- Sets one microphone's level on a small audio interface; turned by finger and thumb through 300°, with the end stops in the potentiometer.
- Datum: the shaft's axis at the deck's top face; millimetres.
- Shaft: 6 across, knurled with 18 teeth, 5.3 at the roots; it ends 2.5 above the deck, and the knurl runs 5 down from there.
- Deck: 2 thick, with a 9.6 hole on the axis; the potentiometer's body starts 3.2 below the datum.
- Neighbours: the next knob's axis is 20 away; a 1.5 lamp has its centre 8.5 away and must stay visible.
- Load: 30 N straight down, which must not reach the deck.
- Goes on after the case is closed, by hand, with no tool.
- 120,000 a year.

The lamp limits the diameter. At 13.2 mm the knob's edge stays 1.2 mm from it, and 6.8 mm is left for fingers between neighbouring knobs.

With 120,000 a year I choose a multi-cavity ABS moulding. The 24 flutes run along the pull, and the skirt is hollow, which limits sink marks.

The grip is a hub with a 6.2 mm bore and six ribs, spaced to fall into the knurl's grooves. Each rib is crushed by about 0.12 mm, which takes up the tolerance and carries the torque; a cone at the mouth finds the shaft. The hub is 8.6 mm across and passes through the deck's hole with 0.5 mm around it.

The bore's shoulder seats on the shaft's end while the skirt is still 0.5 mm above the deck, so a 30 N push goes down the shaft. Eleven ticks over 270° are engraved in the dished top.

The part in FreeCAD (millimetres):

```python
"""Gain knob; z = 0 is the skirt's edge, 0.5 above the deck's top face.

KNOB_Z, HUB_Z and SHAFT_TOP are heights in the case, where that face is at 40.5.
"""

import math

import FreeCAD as App
import Part
from FreeCAD import Vector

DRAFT = 1
PLAY = 0.1
GAIN_D = 13.2
KNOB_Z = 41
KNOB_H = 5
FLUTES = 24
MARKS, SCALE_ARC, MARK = 11, 270, (1.2, 0.4, 0.2)
SHAFT_D, SHAFT_ROOT, SHAFT_TEETH, SHAFT_TOP = 6, 5.3, 18, 43  # 6 mm 18-tooth knurled shaft, 12.5 long
HUB_D, HUB_Z, GRIP = 8.6, 38.4, 0.25  # six ribs in the hub are crushed into the knurl's grooves
d = GAIN_D

r, top_r, hub, under = d / 2, d / 2 - 0.2, HUB_Z - KNOB_Z, KNOB_H - 1.9
flute = 0.045 * d


def polar_array(shape, radius, start, step, count):
    shape = shape.translated(Vector(radius, 0, 0))
    return [shape.rotated(Vector(0, 0, 0), Vector(0, 0, 1), start + i * step) for i in range(count)]


# dished top: an arc that is level on the axis
dish_r = ((top_r - 1.7) ** 2 + 0.6**2) / (2 * 0.6)
half = math.asin((top_r - 1.7) / dish_r) / 2
dish_mid = Vector(dish_r * math.sin(half), 0, KNOB_H - 0.6 + dish_r * (1 - math.cos(half)))

points = [
    Vector(0, 0, KNOB_H - 0.6),
    Vector(0, 0, under),
    Vector(r - 1.35, 0, under),
    Vector(r - 1.25, 0, 0),
    Vector(r, 0, 0),
    Vector(top_r, 0, KNOB_H - 0.7),
    Vector(top_r - 0.7, 0, KNOB_H),
    Vector(top_r - 1.7, 0, KNOB_H),
]
dish = Part.Arc(points[-1], dish_mid, points[0]).toShape()
profile = Part.Wire(Part.makePolygon(points).Edges + [dish])
knob = Part.Face(profile).revolve(Vector(0, 0, 0), Vector(0, 0, 1), 360)

cutter = Part.makeCone(flute, flute + 0.25, KNOB_H)
flutes = polar_array(cutter, r + flute - 0.3, 180 / FLUTES, 360 / FLUTES, FLUTES)
mark = Part.makeBox(*MARK, Vector(-MARK[0] / 2, -MARK[1] / 2, KNOB_H - MARK[2]))
marks = polar_array(mark, top_r - 1.45, 90 - SCALE_ARC / 2, SCALE_ARC / (MARKS - 1), MARKS)
knob = knob.cut(flutes).cut(marks)

hub_h = under - hub
hub_end_r = HUB_D / 2 - hub_h * math.tan(math.radians(DRAFT))
knob = knob.fuse(Part.makeCone(hub_end_r, HUB_D / 2, hub_h, Vector(0, 0, hub)))

# shaft bore with its crush ribs
triangle = Part.makePolygon(
    [Vector(0, 0, hub), Vector(0.7, -0.45, hub), Vector(0.7, 0.45, hub), Vector(0, 0, hub)]
)
rib = Part.Face(triangle).extrude(Vector(0, 0, SHAFT_TOP - HUB_Z))
ribs = polar_array(rib, (SHAFT_ROOT - GRIP) / 2, 180 / SHAFT_TEETH, 60, 6)
bore = Part.makeCylinder(SHAFT_D / 2 + PLAY, SHAFT_TOP - HUB_Z, Vector(0, 0, hub)).cut(ribs)
lead_in = Part.makeCone(SHAFT_D / 2 + 0.3, SHAFT_ROOT / 2 - 0.2, 1.3, Vector(0, 0, hub))
relief = Part.makeCylinder(SHAFT_D / 2 - 0.7, SHAFT_TOP - HUB_Z + 0.7, Vector(0, 0, hub))

result = knob.cut(bore).cut(lead_in).cut(relief).removeSplitter()
Part.show(result)
```
